The arm of a small tracked robot stands on a turret, and this part carries the turret between two hull sides whose inner faces lie 102 mm to either side of its axis. Take the axis and the bearing's underside as datum, X forward and Y left. The crossed roller bearing is 95 across, its inner ring 66, with eight M4 screws on 83 through the outer ring. A worm drive hangs from a face 8 below, on M5 screws at X ±14, Y 36.6 and 64.6 and 4 mm dowels at (0, 64.6) and (26, 36.6); an angle reader hangs there on two M3 at X ±7, Y -39. The hull sides are drilled for M4 screws at X -64, -27 and 10 and for 4 mm dowels at X -55 and 1, all 4 below the datum. A flipper's worm drive fills the right front corner, forward of X 19 and outward of Y -59, up to 4.4 below the datum. A 53 mm spindle passes through with a 6 mm stop pin, 4.5 below the datum and out to radius 32.5, which must stop 102° either side of a line 45° right of forward. Loads are 200 N m of tilt and 87 N m at the stop; 100 a year, inside a sealed hull.

Bearing, worm and stop have to keep their places to each other, so one plate holds all three. It is milled from 6061-T6 plate, 8 mm thick with a 2 mm rim that is bored to 95.04 and centres the bearing.

The M5 heads are sunk flush, because the pair nearer the axis lies under the bearing's outer ring. A recess 72 across and 1 deep keeps the turning inner ring off the plate.

The stop costs no extra part. Round the spindle's 55 mm hole, the plate is cut out to radius 35 over the pin's swing, and the land that is left stops it. At 30 mm radius, 87 N m is 2.9 kN.

Each end has three M4 threads and two 4 mm dowel holes, 56 mm apart. If the dowels take all the tilt, each bears 200 / 0.056 / 2 = 1.8 kN, or 37 MPa over its 12 mm in the plate. Two windows save weight.

CAD program (CadQuery, mm):

```python
"""Turret carrier. Z = 0 is its underside, 8 below the bearing's."""

import math
import cadquery as cq

HULL_SIDE = 110
SIDE_T = 8
HULL_IN = HULL_SIDE - SIDE_T
READER_PITCH = 14
LONG_WORM = dict(module=1.5, d=18)
HULL_GEAR = dict(worm=LONG_WORM, teeth=50)
BLOCK_SCREWS = [(x, y) for x in (-14, 14) for y in (-10, 18)]
BLOCK_DOWELS = [(0, 18), (26, -10)]
CARRIER_T = 8
CARRIER_REAR = -72
CARRIER_FRONT = 52
CARRIER_SCREWS = (-64, -27, 10)
CARRIER_DOWELS, CARRIER_RIM = (-55, 1), 2
SLEW_D = 95
SLEW_OUTER_PCD = 83
SLEW_PILOT = SLEW_D + 0.04
SPINDLE_NECK = 53
TURRET_READER_Y = -39
TURRET_STOP = 102
STOP_PIN_AT = -45
STOP_PIN_D = 6
LEAD_IN = 0.5
DOWEL_GRIP = 0.02
PITCH = {2: 0.4, 2.5: 0.45, 3: 0.5, 4: 0.7, 5: 0.8, 6: 1, 8: 1.25}
CLEAR = {2: 2.4, 2.5: 2.9, 3: 3.4, 4: 4.5, 5: 5.5, 6: 6.6, 8: 9}
COUNTERBORE = {3: 6.2, 4: 7.8, 5: 9.5}
BOTH = (-1, 1)


def polar(r, angle, centre=(0, 0)):
    return (centre[0] + r * math.cos(math.radians(angle)), centre[1] + r * math.sin(math.radians(angle)))


def shifted(points, by):
    return [(x + by[0], y + by[1]) for x, y in points]


def near(point):
    """Selects the upright edge of the plate at a corner of its outline."""
    return cq.selectors.NearestToPointSelector((*point, CARRIER_T / 2))


def window(x0, x1, y0, y1, r):
    return (
        cq.Workplane("XY")
        .center((x0 + x1) / 2, (y0 + y1) / 2)
        .rect(x1 - x0, y1 - y0)
        .extrude(CARRIER_T)
        .edges("|Z")
        .fillet(r)
    )


def side_holes(d, depth, side, at):
    """Blind holes into the carrier's edge at y = side * HULL_IN."""
    return (
        cq.Workplane("ZX", origin=(0, side * HULL_IN, 0))
        .pushPoints([(CARRIER_T / 2, x) for x in at])
        .circle(d / 2)
        .extrude(-side * depth)
    )


def lead_of(worm):
    return math.pi * worm["module"] / math.cos(math.asin(worm["module"] / worm["d"]))


def pitch_radius(gear):
    return gear["teeth"] * lead_of(gear["worm"]) / math.pi / 2


def centres(gear):
    """From a worm wheel's axis to its worm's."""
    return round(pitch_radius(gear) + gear["worm"]["d"] / 2, 1)


HULL_CENTRES = centres(HULL_GEAR)

# the stop pin swings from end to end of it
ends = [[polar(STOP_PIN_D / 2, angle + s * 90, polar(r, angle)) for r in (20, 60)] for s in BOTH for angle in [STOP_PIN_AT + s * TURRET_STOP]]
stop = cq.Workplane("XY").polyline([*ends[0], polar(60, STOP_PIN_AT + 180), *ends[1][::-1]]).close().extrude(CARRIER_T)
swing = (
    cq.Workplane("XY")
    .circle(35)
    .extrude(CARRIER_T)
    .cut(stop)
    .edges("|Z")
    .edges(near(ends[0][1]) + near(ends[1][1]))
    .fillet(2.6)
    .union(cq.Workplane("XY").circle(SPINDLE_NECK / 2 + 1).extrude(CARRIER_T))
)

plate = (
    cq.Workplane("XY")
    .polyline([(CARRIER_REAR, -HULL_IN), (17, -HULL_IN), (17, -56), (CARRIER_FRONT, -30), (CARRIER_FRONT, 40), (22, HULL_IN),
               (CARRIER_REAR, HULL_IN)])
    .close()
    .extrude(CARRIER_T)
    .edges(near((17, -56)))
    .fillet(9)
    .edges("|Z and >X")
    .fillet(20)
)
top = cq.Workplane("XY", origin=(0, 0, CARRIER_T))

# the bearing's seat, with a lead-in at the mouth
carrier = (
    plate.union(cq.Workplane("XY").circle((SLEW_D + 4) / 2).extrude(CARRIER_T + CARRIER_RIM))
    .cut(top.circle(SLEW_PILOT / 2).extrude(CARRIER_RIM))
    .faces(">Z")
    .edges(cq.selectors.RadiusNthSelector(0))
    .chamfer(LEAD_IN)
)
carrier = carrier.cut(swing)
carrier = carrier.cut(top.circle(72 / 2).extrude(-1))  # clears the bearing's inner ring

carrier = (
    carrier.copyWorkplane(top)
    .polarArray(SLEW_OUTER_PCD / 2, 0, 360, 8)
    .hole(4)
    .pushPoints(shifted(BLOCK_SCREWS, (0, HULL_CENTRES)))
    .cboreHole(CLEAR[5], COUNTERBORE[5], 5)
    .pushPoints(shifted(BLOCK_DOWELS, (0, HULL_CENTRES)))
    .hole(4 - DOWEL_GRIP)
    .pushPoints([(s * READER_PITCH / 2, TURRET_READER_Y) for s in BOTH])
    .hole(3)
)
carrier = carrier.cut(window(-56, -4, -87, -56, 9)).cut(window(-58, -28, 50, 87, 9))

for s in BOTH:
    # M4 threads; the tap drill goes two pitches deeper
    carrier = carrier.cut(side_holes(4, 10, s, CARRIER_SCREWS))
    carrier = carrier.cut(side_holes(4 - PITCH[4], 10 + 2 * PITCH[4], s, CARRIER_SCREWS))
    # blind reamed holes for ISO 2338 dowels
    carrier = carrier.cut(side_holes(4 - DOWEL_GRIP, 12 + 0.5, s, CARRIER_DOWELS))
    carrier = carrier.cut(side_holes(4 - 0.2, 12 + 2, s, CARRIER_DOWELS))

result = carrier
```
